Design the case of a half-bridge power module. It contains liquid gel up to z 11 until that cures, and carries the lid. z is measured from the heat sink, x and y from the module's centre.

- Baseplate: 59.4 x 104.4 mm, corners R7, top at z 3. The joint must seal.
- Four steel collars at (±24, ±46.5), 9.6 mm diameter; their flanges press down at z 5.1. Screw washers are 12 mm.
- Lid: rim 30 x 78 mm from z 22 to 23, spigot 28 x 76 mm down to z 21. Hooks at y 0 and ±28 catch at z 11.9, reaching x ±14.8.
- Tab carrier: heads 8.5 x 4.8 mm at (±10.5, 48.3) up to z 22. The bar between them tops out at z 19.85; hold it down against 53 N.
- Receptacles push onto tabs at x ±7.5 and ±13.5; the two pairs must be distinguishable.

Limits: 107 x 62 mm, −40 to 125 °C, V-0. 200,000 a year.

The case has to seal, locate and insulate, and 200,000 a year pays for a mould, so it is injection moulded in PBT-GF30 V0. Walls and deck are 2 mm with 0.75° of draft; the towers' walls are thinner, down to 1.3 mm at the top.

The foot has a rebate that leaves 0.5 mm for a silicone bead on the plate, and a 0.8 mm skirt laps the plate's edge. Ears end at z 5.1, under the collar flanges. Round each screw the wall curves back to a 6.5 mm radius, which clears a 12 mm washer.

The deck has a stepped window with 0.2 mm of play round the lid and a 1 mm ledge. Two rails, 72 mm long, hang from its long edges to z 12, where the hooks catch. They also stiffen the deck.

Two towers surround the tabs. Their 2 mm floors start at z 20, 0.15 mm above the carrier's bar, so a pull on a tab ends there. A key in the pocket on +x marks one pair from the other.

The model, in build123d:

```python
"""Housing."""

from build123d import *

LENGTH = 106.4
WIDTH = 61.4
FIX_X = 48
FIX_Y = 93
PITCH = 28
PLATE_T = 3
PLATE_INSET = 1
BARREL_D = 9.6
DRAFT, CORNER_R, EDGE_R = 0.75, 0.8, 0.4
WALL = 2
ROOT_R = 0.5
PLAY = 0.2
SKIRT_Z, EAR_Z, DECK_Z, TOWER_Z = 2.2, 5.1, 23, 26
RECESS_R = 6.5
NOSE_W, WAIST_L = FIX_X - 2 * RECESS_R, FIX_Y - 2 * RECESS_R
TOWER_W, TOWER_L = 14.8, 9.8
TOWER_X, TOWER_Y = (NOSE_W - TOWER_W) / 2, (LENGTH - TOWER_L) / 2
POCKET_W, POCKET_L, POCKET_Z = 11.4, 6.6, 22
KEY_W, KEY_L = 1.1, 5
BEAD_T = 0.5
RAIL_T, RAIL_L, RAIL_Z = 1.4, 72, 12  # rails under the window's long edges
FLOOR_Z = POCKET_Z - WALL
SKIRT_T, CEILING_Z, LEDGE_Z = PLATE_INSET - PLAY, DECK_Z - WALL, DECK_Z - WALL / 2
PAD_W = 30
PAD_L = 22
LID_L = 2 * PITCH + PAD_L
LEDGE_W = 1
GATE_TAB_X, SENSE_TAB_X = 13.5, 7.5
BLIND_W, BLIND_L, BLIND_H = 0.65, 3.4, 1  # slots in the empty towers
POST_W = 2.5
CARRIER_L = 4.8
HEAD_X, HEAD_W = (GATE_TAB_X + SENSE_TAB_X) / 2, GATE_TAB_X - SENSE_TAB_X + POST_W
FIXINGS = GridLocations(FIX_X, FIX_Y, 2, 2).locations
TOWERS = GridLocations(2 * TOWER_X, 2 * TOWER_Y, 2, 2).locations
TAB_XS = [GATE_TAB_X, SENSE_TAB_X, -GATE_TAB_X, -SENSE_TAB_X]  # upper switch, then lower
CARRIER, HEADS, TABS = Pos(0, TOWER_Y), [Pos(x, 0) for x in (-HEAD_X, HEAD_X)], [Pos(x, 0) for x in TAB_XS]


def level(z):
    return Plane.XY.offset(z)


def down_from(z):
    """A plane that looks down; its x runs toward -x."""
    return Plane((0, 0, z), x_dir=(-1, 0, 0), z_dir=(0, 0, -1))


def base_outline(inset):
    with BuildSketch() as outline:
        RectangleRounded(WIDTH - 2 * inset, LENGTH - 2 * inset, (WIDTH - FIX_X) / 2 - inset)
    return outline.sketch


def wall_outline(inset):
    """The case in plan, with a recess round each fixing screw."""
    with BuildSketch() as outline:
        Rectangle(WIDTH - 2 * inset, WAIST_L - 2 * inset)
        Rectangle(NOSE_W - 2 * inset, LENGTH - 2 * inset)
        corners = outline.vertices().sort_by_distance((0, 0, 0))
        fillet(corners[4:], CORNER_R)
        fillet(outline.vertices().sort_by_distance((0, 0, 0))[:4], RECESS_R + inset)
    return outline.sketch


with BuildPart() as p:
    # Ears, walls and towers
    for outline, top in ((base_outline(0), EAR_Z), (wall_outline(0), DECK_Z)):
        with BuildSketch(level(SKIRT_Z)):
            add(outline)
        extrude(amount=top - SKIRT_Z, taper=DRAFT)
        fillet(p.edges().group_by(Axis.Z)[-1], EDGE_R)
    with BuildSketch(level(SKIRT_Z)), Locations(TOWERS):
        RectangleRounded(TOWER_W, TOWER_L, CORNER_R)
    extrude(amount=TOWER_Z - SKIRT_Z, taper=DRAFT)
    fillet(p.edges().group_by(Axis.Z)[-1], EDGE_R / 2)
    # Rebates for plate and bead, and the room inside
    for outline, bottom, top, taper in ((base_outline(SKIRT_T), SKIRT_Z, PLATE_T, 0),
                                        (wall_outline(SKIRT_T), PLATE_T, PLATE_T + BEAD_T, 0),
                                        (wall_outline(WALL), PLATE_T + BEAD_T, CEILING_Z, DRAFT)):
        with BuildSketch(level(bottom)):
            add(outline)
        extrude(amount=top - bottom, taper=taper, mode=Mode.SUBTRACT)
    fillet(p.edges().filter_by_position(Axis.Z, CEILING_Z - PLAY, CEILING_Z + PLAY), ROOT_R)
    # Floors under the towers
    with BuildSketch(level(FLOOR_Z)), Locations(TOWERS):
        RectangleRounded(TOWER_W - WALL, TOWER_L - WALL, CORNER_R)
    extrude(amount=CEILING_Z - FLOOR_Z)
    # Plug pockets; a key in those on +x tells the two switches apart
    with BuildSketch(down_from(TOWER_Z)):
        with Locations(TOWERS):
            Rectangle(POCKET_W, POCKET_L)
        with Locations(((POCKET_W - KEY_W) / 2 - TOWER_X, 0)), GridLocations(0, 2 * TOWER_Y + POCKET_L - KEY_L, 1, 2):
            Rectangle(KEY_W, KEY_L, mode=Mode.SUBTRACT)
    extrude(amount=TOWER_Z - POCKET_Z, taper=DRAFT, mode=Mode.SUBTRACT)
    # Blind slots in the empty pockets; the carrier's heads close the floors of the other two
    with BuildSketch(level(POCKET_Z)), Locations((0, -TOWER_Y)), Locations(TABS):
        Rectangle(BLIND_W, BLIND_L)
    extrude(amount=-BLIND_H, mode=Mode.SUBTRACT)
    with BuildSketch(level(FLOOR_Z)), Locations(CARRIER), Locations(HEADS):
        Rectangle(HEAD_W + 2 * PLAY, CARRIER_L + 2 * PLAY)
    extrude(amount=WALL, mode=Mode.SUBTRACT)
    # Window for the lid
    for bottom, inset in ((CEILING_Z, LEDGE_W - PLAY), (LEDGE_Z, -PLAY)):
        with BuildSketch(level(bottom)):
            RectangleRounded(PAD_W - 2 * inset, LID_L - 2 * inset, CORNER_R)
        extrude(amount=DECK_Z - bottom, mode=Mode.SUBTRACT)
    # Rails stiffen the deck and catch the lid's hooks
    with BuildSketch(down_from(CEILING_Z)), GridLocations(PAD_W - 2 * (LEDGE_W - PLAY) + RAIL_T, 0, 2, 1):
        Rectangle(RAIL_T, RAIL_L)
    extrude(amount=CEILING_Z - RAIL_Z, taper=DRAFT)
    with BuildSketch(level(PLATE_T)), Locations(FIXINGS):
        Circle(BARREL_D / 2 + PLAY)
    extrude(amount=EAR_Z - PLATE_T, mode=Mode.SUBTRACT)

result = p.part
```
